Design the middle section of a small servo's housing, 40.5 x 21 mm in plan, between seams at z = 4.1 and 13.1. Datum: middle of the base, x toward the lead.

- Motor, 17 x 9.8, 2.3 W of heat: x = -7.65, face at z = 12.3, M1.6 screws at y = ±6. Its boss is 4.5 x 0.8; its shaft, with a 3.5 mm pinion, ends at z = 15.7.
- First wheel, 13.8 across: x = 0.45, z = 14.23 to 15.23, meshing with that pinion.
- Its pin's bush, 4.02 x 1.3: x = 0.45, flange on z = 14.
- Second gear's bush, 4.02 x 1.7: x = -8.1, flange on z = 18.8. A bell of 7.5 bore turns round it.
- Output bearing, 10 x 2.5, 280 N: x = 10.95, top at z = 14.
- Potentiometer below it: face at z = 10.8, 8.56 pilot, M1.6 at y = ±6.9.
- Board: top at z = 2.4, 1.6 holes at x = -1.5, y = ±7.6.
- M2 case screws on 36 x 16.5.
- Grommet's flange, 7 wide: inside the lead's end, up to z = 4.1.

Both neighbouring cases must locate on it. 3,000 a year.

This piece holds every gear centre and takes the motor's heat, so I mill it from 6061-T6 and anodise it. The deck and all gear seats are cut in one holding.

The motor stands in a 17.04 mm pocket, close enough to pass its heat. The second gear's axis falls almost over the motor's shaft, so a 7 mm turret bridges the pinion. A 4.8 mm chamber inside leaves 1.1 mm under the bush seat, and a window on one side lets the first wheel in. The bell clears the turret by 0.25 mm.

The centre bush's seat is only 1.4 mm deep, because the motor pocket lies 0.3 mm below it. The bearing sits on a 0.7 mm shoulder, whose 8.6 mm hole also centres the potentiometer. Spigots 2 mm up and 1.7 mm down locate the other cases with 0.03 mm of play. The lower rim is also the board's stop, and two 1.5 mm pegs line the board up.

The part in build123d (millimetres):

```python
"""Middle case."""

import math
from collections import namedtuple
from build123d import *

LENGTH, WIDTH, CORNER_R = 40.5, 21, 1
LOWER_SEAM = 4.1
UPPER_SEAM = 13.1
EDGE = 0.2  # broken edges of the seams, and the mouths of thin or short bores
LEAD_IN = 0.3  # on seats, spigots and pegs
OUTPUT_X = LENGTH / 2 - 9.3
MILLED_R, FINE_R = 1.7, 1.3  # inside corners
SCREW_PITCH = (36, 16.5)
SCREW_HOLE_D = 2.2
WALL = 1
RIM = 0.8
SPIGOT_PLAY = 0.03
POST_R = 3
CORNER_WALL = 2
DECK_Z = 14
SPIGOT_Z = 15.1
BAY_Z = 10.8
BAY_X = -0.4
END_POCKET = (5, 8.4)
WELL_X = -5
Gear = namedtuple("Gear", "module teeth shift topped", defaults=[0])
MOTOR_PINION, FIRST_WHEEL = Gear(0.3, 9, 0.5, 0.15), Gear(0.3, 45, -0.5)  # the finest hob
SECOND_PINION, THIRD_WHEEL = Gear(0.3, 11, 0.4, 0.1), Gear(0.3, 46, -0.4)
THIRD_PINION, OUTPUT_WHEEL = Gear(0.5, 11, 0.4, 0.1), Gear(0.5, 31, -0.4)
CENTRE_X = OUTPUT_X - THIRD_PINION.module * (THIRD_PINION.teeth + OUTPUT_WHEEL.teeth) / 2
SECOND_X = CENTRE_X - SECOND_PINION.module * (SECOND_PINION.teeth + THIRD_WHEEL.teeth) / 2
MOTOR_X = CENTRE_X - MOTOR_PINION.module * (MOTOR_PINION.teeth + FIRST_WHEEL.teeth) / 2
TURRET_D, TURRET_Z, CHAMBER_D, CHAMBER_Z, WINDOW_D, WINDOW_H = 7, 18.8, 4.8, 15.9, 14.2, 1.8
BUSH_D = 4
BUSH_SEAT = 1.8
DECK_SEAT = 1.4
BEARING_D = 10
BEARING_W = 2.5
SEAT_D = BEARING_D - 0.008
RELIEF_D = 8.6
MOTOR_D = 17
MOTOR_L = 9.8
MOTOR_Z = 2.5
MOTOR_PLAY = 0.04
MOTOR_SCREW_PITCH = 12
MOTOR_SEAT_Z = 13.3
SMALL_SCREW_D, SMALL_HOLE_D = 1.6, 1.7
PIN_TIP_Z = 0.9
POT_SCREW_PITCH = 13.8
BOARD_Z = 1.6
BOARD_T = 0.8
RIM_Z = BOARD_Z + BOARD_T
PEGS = [(-1.5, 7.6), (-1.5, -7.6)]
PEG_D = 1.5
GROMMET_FLANGE = (0.8, 7, 3.1)
UP = (Align.CENTER, Align.CENTER, Align.MIN)
DOWN = (Align.CENTER, Align.CENTER, Align.MAX)


def level(z):
    return Plane.XY.offset(z)


def rim_at(shape, z):
    """The outer edges of the largest flat face at that height."""
    return shape.faces().filter_by(Plane.XY).filter_by_position(Axis.Z, z - 0.01, z + 0.01).sort_by(
        lambda face: face.bounding_box().diagonal)[-1].outer_wire().edges()


def circles_at(shape, d, z):
    return [e for e in shape.edges().filter_by(GeomType.CIRCLE) if abs(2 * e.radius - d) < 0.001 and abs(e.arc_center.Z - z) < 0.001]


def body_outline():
    with BuildSketch() as sketch:
        RectangleRounded(LENGTH, WIDTH, CORNER_R)
    return sketch.sketch


def gear_room_outline(inset=0.0):
    """The inside of the upper case, its corners cut off round the screws."""
    length, width = LENGTH - 2 * (WALL + inset), WIDTH - 2 * (WALL + inset)
    corner = (length + width - sum(SCREW_PITCH)) / 2 + (CORNER_WALL + inset) * math.sqrt(2)
    with BuildSketch() as sketch:
        Rectangle(length, width)
        chamfer(sketch.vertices(), corner)
        fillet(sketch.vertices(), 2 * MILLED_R - inset)
    return sketch.sketch


def cut_back(outline, x, keep):
    """What lies on one side of x, with milled corners."""
    with BuildSketch() as sketch:
        add(outline)
        split(bisect_by=Plane.YZ.offset(x), keep=keep)
        fillet(sketch.vertices().filter_by_position(Axis.X, x - 0.01, x + 0.01), MILLED_R)
    return sketch.sketch


def deck_outline():
    """The gear deck, inside the spigot and round the turret."""
    with BuildSketch() as sketch:
        add(gear_room_outline(WALL))
        with Locations((SECOND_X, 0)):
            Circle(TURRET_D / 2, mode=Mode.SUBTRACT)
    return sketch.sketch


def well_outline():
    """The deck's well, in which the motor's screws lie."""
    return cut_back(deck_outline(), WELL_X, Keep.BOTTOM)


def tray_outline(inset=0.0, ledge=0.0, corner=FINE_R):
    """The inside of the bottom case, round the four screw posts."""
    with BuildSketch() as sketch:
        Rectangle(LENGTH - 2 * (WALL + inset), WIDTH - 2 * (WALL + inset + ledge))
        with GridLocations(*SCREW_PITCH, 2, 2):
            Circle(POST_R + inset, mode=Mode.SUBTRACT)
        fillet(sketch.vertices(), corner)
    return sketch.sketch


def rim_outline():
    """The inside of the rim against which the board lies."""
    return tray_outline(SPIGOT_PLAY + RIM, corner=MILLED_R)


def bay_outline():
    """The room for the potentiometer and the board's parts, and the pocket behind the motor."""
    with BuildSketch() as sketch:
        add(cut_back(rim_outline(), BAY_X, Keep.TOP))
        with Locations((WALL + SPIGOT_PLAY + RIM + (END_POCKET[0] - LENGTH) / 2, 0)):
            RectangleRounded(*END_POCKET, MILLED_R)
    return sketch.sketch


motor_face = MOTOR_Z + MOTOR_L
with BuildPart() as case:
    with BuildSketch(level(LOWER_SEAM)):
        add(body_outline())
    extrude(amount=UPPER_SEAM - LOWER_SEAM)
    chamfer(case.edges().filter_by(Plane.XY), EDGE)
    # The spigots of both joints, and the board's pegs
    with BuildSketch(level(UPPER_SEAM)):
        add(gear_room_outline(SPIGOT_PLAY))
    extrude(amount=SPIGOT_Z - UPPER_SEAM)
    with BuildSketch(level(RIM_Z)):
        add(tray_outline(SPIGOT_PLAY))
    extrude(amount=LOWER_SEAM - RIM_Z)
    with Locations(level(RIM_Z)), Locations(*PEGS):
        Cylinder(PEG_D / 2, RIM_Z - PIN_TIP_Z, align=DOWN)
    chamfer(rim_at(case, SPIGOT_Z) + rim_at(case, RIM_Z) + circles_at(case, PEG_D, PIN_TIP_Z), LEAD_IN)
    # Gear deck, and the turret over the motor pinion, with a window for the first wheel
    for outline, z in ((deck_outline(), DECK_Z), (well_outline(), MOTOR_SEAT_Z)):
        with BuildSketch(level(z)):
            add(outline)
        extrude(amount=SPIGOT_Z - z, mode=Mode.SUBTRACT)
    with Locations((SECOND_X, 0, SPIGOT_Z)):
        Cylinder(TURRET_D / 2, TURRET_Z - SPIGOT_Z, align=UP)
    with Locations((CENTRE_X, 0, CHAMBER_Z)):
        Cylinder(WINDOW_D / 2, WINDOW_H, align=DOWN, mode=Mode.SUBTRACT)
    # Motor pocket, electronics bay and the grommet's notch
    with Locations((MOTOR_X, 0, RIM_Z)):
        Cylinder((MOTOR_D + MOTOR_PLAY) / 2, motor_face - RIM_Z, align=UP, mode=Mode.SUBTRACT)
        Cylinder(CHAMBER_D / 2, CHAMBER_Z - RIM_Z, align=UP, mode=Mode.SUBTRACT)
    chamfer(circles_at(case, MOTOR_D + MOTOR_PLAY, RIM_Z), LEAD_IN)
    with BuildSketch(level(RIM_Z)):
        add(bay_outline())
    extrude(amount=BAY_Z - RIM_Z, mode=Mode.SUBTRACT)
    with Locations((LENGTH / 2 - WALL, 0, RIM_Z)):
        Box(2 * WALL + RIM, GROMMET_FLANGE[1] + 2 * EDGE, LOWER_SEAM - RIM_Z, align=UP, mode=Mode.SUBTRACT)
    # Seats and screw holes
    with Locations((OUTPUT_X, 0, DECK_Z)):
        CounterBoreHole(RELIEF_D / 2, SEAT_D / 2, BEARING_W, DECK_Z - BAY_Z)
    for x, z, depth in ((CENTRE_X, DECK_Z, DECK_SEAT), (SECOND_X, TURRET_Z, BUSH_SEAT)):
        with Locations((x, 0, z)):
            Cylinder(BUSH_D / 2, depth, align=DOWN, mode=Mode.SUBTRACT)
    chamfer(circles_at(case, SEAT_D, DECK_Z), LEAD_IN)
    chamfer(circles_at(case, BUSH_D, DECK_Z) + circles_at(case, BUSH_D, TURRET_Z), EDGE)
    with Locations((MOTOR_X, 0, DECK_Z)), GridLocations(0, MOTOR_SCREW_PITCH, 1, 2):
        Hole(SMALL_HOLE_D / 2, DECK_Z - motor_face)
    with Locations((OUTPUT_X, 0, DECK_Z)), GridLocations(0, POT_SCREW_PITCH, 1, 2):
        Hole(SMALL_SCREW_D / 2, DECK_Z - BAY_Z)
    with Locations(level(UPPER_SEAM)), GridLocations(*SCREW_PITCH, 2, 2):
        Hole(SCREW_HOLE_D / 2)

result = case.part
```
